Worn needles in a tagging gun are changed by hand, so the thin steel stem needs a body that seats, aligns and locks in the gun's nose.

Datum: nose face, needle axis; x into the gun, y up, z sideways.

- Stem: 2.0 mm outside, 0.3 mm wall, running right through; a 70° opening along it faces +z, and its lips have 1 mm wide notches starting at x 4.4 and 6.4
- Through the stem pass a 1.2 mm rod and, sideways out of the opening, a fastener's filament; both ways must stay clear
- Seat: 4.1 mm bore, 8 mm deep, with a keyway 1.6 mm wide reaching z -2.7
- Lock: a 3.4 mm round pin parallel to z, axis at x 5.6, y 3; it stays in the gun, and a quarter turn brings its flat over the base and frees the needle
- The needle must fit one way round only
- Thrust: 12 N forward at each shot; say what a 215 N jam would do
- 100,000 a year, plus spares

I mould the base round the stem in acetal. The plastic fills the two notches in the stem's lips, and this keys the parts together without glue or a press fit. A core keeps the 1.4 mm bore open, and the base repeats the stem's 70° opening for the filament.

The body is 4 mm in diameter and 8 mm long, an easy push fit in the seat. A rib 1.4 mm wide stands 0.5 mm proud on the side away from the opening, so the needle goes in one way only. A flat on the underside leaves room for the gate's stub.

The lock pin turns into a 3.5 mm round recess cut across the top. It overlaps the base by 0.7 mm, about 1.5 mm². The notches bear on only 1 mm²: 12 MPa in use, but some 220 MPa in a 215 N jam, which would crush the acetal. A deeper recess would reach the stem, since only 0.25 mm is left over it.

The model, in CadQuery:

```python
"""Needle base."""

import math
import cadquery as cq

PLAY = 0.2
NEEDLE_D = 2
NEEDLE_WALL = 0.3
NEEDLE_WRAP = 290
BASE_D = 4
BASE_LENGTH = 8
KEYS, KEY_W = (4.4, 6.4), 1  # notches in the stem's lips, which the base fills
BASE_KEY = 1.4
KEYWAY_Z = 2.7
LOCK_AT, LOCK_D = (5.6, 3), 3.4
GATE_ROOM = 0.5  # for the stub that a gate leaves


def along_needle(d):
    return cq.Workplane("YZ").circle(d / 2).extrude(BASE_LENGTH)


def needle_slot():
    """The filament's way along the needle: a wedge, open toward +z."""
    angle = math.radians(180 - NEEDLE_WRAP / 2)
    y, z = 5 * math.sin(angle), 5 * math.cos(angle)
    return cq.Workplane("YZ").polyline([(0, 0), (y, z), (-y, z)]).close().extrude(BASE_LENGTH)


def key_notches():
    return (
        cq.Workplane("XY")
        .pushPoints([(x + KEY_W / 2, 0) for x in KEYS])
        .rect(KEY_W, 2 * BASE_D)
        .extrude(BASE_D)
    )


# the needle goes in one way only
key_top, key_bottom = 0.5 - BASE_D / 2, PLAY - KEYWAY_Z
key = (
    cq.Workplane("XY", origin=(0, 0, key_bottom))
    .box(BASE_LENGTH, BASE_KEY, key_top - key_bottom, centered=(False, True, False))
)

lock = cq.Workplane("XY").center(*LOCK_AT).circle((LOCK_D + 0.1) / 2).extrude(BASE_D, both=True)

# a flat for the gate
gate = (
    cq.Workplane("XY", origin=(BASE_LENGTH / 2, GATE_ROOM - BASE_D, 0))
    .box(2 * BASE_LENGTH, BASE_D, 2 * BASE_D)
)

base = (
    along_needle(BASE_D)
    .cut(along_needle(NEEDLE_D).cut(key_notches()))
    .cut(along_needle(NEEDLE_D - 2 * NEEDLE_WALL))
    .cut(needle_slot())
    .union(key)
    .cut(lock)
    .cut(gate)
)

result = base
```
